- Cross-member in the base of a bench-top machine module. Two of them tie the side plates together and carry the electrical floor.
- Datum: middle of the bar's underside, x along it. The underside is level with the side plates' feet.
- Side plates: inner faces at x = ±285 mm. M4 screws come through them at y = ±10, 5 mm up.
- On top lies a 2 mm floor sheet, held by M4 screws from above at x = -244, 0 and 244, y = ±11. The sheet's underside is 10 mm up.
- Load: 20 N of floor and equipment spread along the bar. The front bar also carries a 16 N terminal unit about 80 mm ahead of its centre line.
- Dry indoor use, 80 pieces a year.

The neighbours fix the length at 570 mm and the height at 10 mm, which leaves the width and the fastening to choose. I mill the bar from 6061-T6 and anodise it. Its ends must be square and its length true, because they set the distance between the side plates.

The width is 40 mm, so the holes at y = ±11 keep 9 mm to the edge. Each end has two M4 threads, 10 mm deep. Two are needed: the terminal unit twists the front bar with 16 x 80 = 1.3 N m, and a single screw would let it turn. Even if one end took it all, its two screws would see only 64 N each way.

On the host's bed the bar lies flat. When the module is lifted, with all 36 N spread over it, the bar sags 5 x 36 x 570³/(384 x 70,000 x 3333) = 0.4 mm, which a floor for drives and valves can accept. The six M4 holes go right through, so they are easy to tap and clean.

The model, in CadQuery:

```python
"""Floor bar."""

import cadquery as cq

PITCH = {3: 0.5, 4: 0.7, 5: 0.8, 6: 1, 10: 1, 16: 1.5}


def grid(xs, ys):
    return [(x, y) for x in xs for y in ys]


def row(count, pitch, middle=0):
    return [middle + (k - (count - 1) / 2) * pitch for k in range(count)]


FRAME_W = 600
LEG_T = 12
LEG_INSET = 3
LEG_X = (LEG_INSET, FRAME_W - LEG_INSET - LEG_T)
BAR_W, BAR_T, BAR_L = 40, 10, LEG_X[1] - LEG_X[0] - LEG_T
BAR_END_HOLES = row(2, 20)
BAR_HOLES = grid(row(3, 244), row(2, 22))


def tap(face, points, m, depth):
    """Blind threads, drilled three pitches deeper."""
    return (
        face.pushPoints(points)
        .hole(m, depth)
        .pushPoints(points)
        .hole(m - PITCH[m], depth + 3 * PITCH[m])
    )


def make_floor_bar():
    bar = (
        cq.Workplane("XY")
        .box(BAR_L, BAR_W, BAR_T, centered=(True, True, False))
        .faces(">Z")
        .workplane(origin=(0, 0, BAR_T))
        .pushPoints(BAR_HOLES)
        .hole(4)
    )
    for end in ("<X", ">X"):
        face = bar.faces(end).workplane(origin=(0, 0, BAR_T / 2))
        bar = tap(face, [(y, 0) for y in BAR_END_HOLES], 4, 10)
    return bar


result = make_floor_bar()
```
